Each upright of a squat rack, a 50 mm square steel tube, is welded with its two sloping props to a bracket that bolts onto a coated floor tube 100 mm wide and 50 mm high, and comes off again for packing. Along the floor tube from the upright's axis there are M10 cross holes at -195, 0 and 195 mm, at the tube's mid height, and upright M10 holes at ±110 mm; the props are 50 mm wide and their outer faces land at ±200 mm. The bracket passes on 1,472 N downward and 280 N·m fore and aft, and 10,000 are needed a year.

A U of plate can locate on three faces of the tube and take bolts in two directions. It is 4 mm S235, pierced and blanked, bent on a brake and powder coated after welding.

At 420 mm long it runs 10 mm past each prop, which leaves room for the weld. The outer cross bolts stand 390 mm apart: if they alone took the moment, each would carry 280 / 0.39 = 718 N.

It is 101 mm wide inside, so the coated bracket drops over the coated tube with up to 1 mm to spare. The legs reach 46 mm down the tube's sides and end 4 mm above its underside, clear of the floor. All holes are 11 mm. The bends have a 3.5 mm inside radius, and the legs' lower corners are rounded to 6 mm.

The model, in FreeCAD:

```python
"""Saddle. The origin lies on the floor tube's axis, under the post."""

import FreeCAD as App
import Part
from FreeCAD import Vector

PLATE_R = 6
M10_HOLE = 11
FLOOR_W = 100
FLOOR_H = 50
SADDLE_L, SADDLE_H, SADDLE_PITCH, HOLD_DOWN_Y = 420, 50, 195, 110
SADDLE_T, SADDLE_R, SADDLE_PLAY = 4, 3.5, 1  # the cross bolts draw the play out
SADDLE_W = FLOOR_W + SADDLE_PLAY + 2 * SADDLE_T
SADDLE_YS = (-SADDLE_PITCH, 0, SADDLE_PITCH)
HOLD_DOWN_YS = (-HOLD_DOWN_Y, HOLD_DOWN_Y)
X, Y = Vector(1, 0, 0), Vector(0, 1, 0)


def edges_along(shape, axis, z):
    """Edges of the shape that run along the axis at height z."""
    return [
        e
        for e in shape.Edges
        if all(abs(v.Z - z) < 1e-4 for v in e.Vertexes)
        and abs(e.tangentAt(e.FirstParameter).dot(axis)) > 0.999
    ]


top = FLOOR_H / 2 + SADDLE_T
bottom = top - SADDLE_H

channel_w = SADDLE_W - 2 * SADDLE_T
channel = Part.makeBox(
    channel_w, SADDLE_L, SADDLE_H - SADDLE_T, Vector(-channel_w / 2, -SADDLE_L / 2, bottom)
)
channel = channel.makeFillet(SADDLE_R, edges_along(channel, Y, top - SADDLE_T))

cross_holes = [
    Part.makeCylinder(M10_HOLE / 2, 2 * SADDLE_W, Vector(-SADDLE_W, y, 0), X) for y in SADDLE_YS
]
hold_down_holes = [
    Part.makeCylinder(M10_HOLE / 2, 2 * top, Vector(0, y, 0)) for y in HOLD_DOWN_YS
]

saddle = Part.makeBox(SADDLE_W, SADDLE_L, SADDLE_H, Vector(-SADDLE_W / 2, -SADDLE_L / 2, bottom))
saddle = saddle.makeFillet(SADDLE_R + SADDLE_T, edges_along(saddle, Y, top))
saddle = saddle.makeFillet(PLATE_R, edges_along(saddle, X, bottom))
saddle = saddle.cut(channel).cut(cross_holes + hold_down_holes)

result = saddle
Part.show(result)
```
